- Driven axle of a self-driven wash cart.
- Datum: the cart's middle. Bearings with a 1 in bore are centred at 609.6 mm on each side.
- A gearbox with a hollow 1 in shaft covers -83 to +41 mm. A chain sprocket's hub covers 496.4 to 521.4 mm on the right. Wheel hubs cover 677 to 737 mm on each side. All take 1/4 in square keys. Loose spacers stand between each bearing and its wheel hub, and between the right bearing and the sprocket.
- An M10 bolt and a washer hold each hub on. The washer must tighten against the axle, leaving the hub a little end play.
- Torque: 150 N m peak from the gearbox. Half of it goes on to the front axle by the chain, which pulls at a radius of 40.6 mm.
- Each wheel, centred at 712 mm with a 203 mm radius, brings 400 N up and 250 N sideways at the floor.
- Wet, with detergent.
- 24 a year.

Every bore is 1 in, so I use 25.4 mm bright bar of duplex stainless 1.4462 at its drawn size, with no turned journals or shoulders. It is cut to 1474.6 mm, which puts each end 0.3 mm beyond its hub, so the washer seats on the axle. The ends are chamfered 1.5 mm to lead the bores on, and tapped M10, 26 mm deep.

Four keyways are milled in one line, so the bar is never turned over: 40 mm long for the gearbox and each hub, and 22 mm for the sprocket's short hub.

At a bearing, a wheel bends the axle with 400 x 0.102 + 250 x 0.203 = 92 N m, or 57 MPa, and no keyway lies there. Bending is worst at the sprocket, where one does. The chain pulls with 75 / 0.0406 = 1850 N, which makes 1850 x 0.1096 x 1.1096 / 1.2192 = 185 N m between the bearings. It bends the axle level and the wheels bend it upright, so together they make up to 207 N m, or 149 MPa on the section modulus of 1390 mm3 that the keyway leaves. For torque I count only the 21.8 mm circle left beside a keyway, where 150 N m gives 74 MPa.

Together that is the root of 149² + 3 x 74², or 197 MPa, and 304 bar is only sure to reach 205 MPa before it yields. As the bending also reverses at every turn, 304 would be too weak for the peak. So the bar is duplex, which yields at 450 MPa, 2.3 times what the peak brings. The keyway's ends about double the reversing 149 MPa, to 298 MPa. Duplex bears that for tens of thousands of turns, though not for ever, which is enough for a peak.

The model, in CadQuery:

```python
"""Rear axle, of duplex stainless 1.4462; 304 would be too weak at the sprocket's keyway."""

import cadquery as cq

ROAD_X = 712
ROAD_HUB_W = 50
AXLE_D = 25.4
AXLE_CHAMFER = 1.5
KEY = 6.35
KEY_FLOOR = 9.1
KEY_L, SHORT_KEY_L = 40, 22
HUB_FLANGE_T = 10
HUB_X = ROAD_X - ROAD_HUB_W / 2 - HUB_FLANGE_T
HUB_L = HUB_FLANGE_T + ROAD_HUB_W
AXLE_END, AXLE_TAP = HUB_X + HUB_L + 0.3, 26  # the end washer seats on the axle; the bearing insert sets the hub's end float
TOOTH_W = 7.2
CHAIN_X = 500
SPROCKET_L = 25
GEAR_X = -15

HUB_KEY_X, SPROCKET_KEY_X = HUB_X + HUB_L / 2 - 4, CHAIN_X - TOOTH_W / 2 + SPROCKET_L / 2
FRONT_KEYS = [(HUB_KEY_X, KEY_L), (-HUB_KEY_X, KEY_L), (SPROCKET_KEY_X, SHORT_KEY_L)]
REAR_KEYS = FRONT_KEYS + [(GEAR_X, KEY_L)]
keys = REAR_KEYS

part = (
    cq.Workplane("XY")
    .circle(AXLE_D / 2)
    .extrude(AXLE_END, both=True)
    .edges("%CIRCLE")
    .chamfer(AXLE_CHAMFER)
)

for z, length in keys:
    part = part.cut(
        cq.Workplane("YZ", origin=(KEY_FLOOR, 0, 0))
        .center(0, z)
        .slot2D(length, KEY, 90)
        .extrude(KEY)
    )

for end in (">Z", "<Z"):
    part = (
        part.faces(end)
        .workplane(origin=(0, 0, 0))
        .cboreHole(8.5, 10, AXLE_TAP, depth=AXLE_TAP + 6)
    )

result = part
```
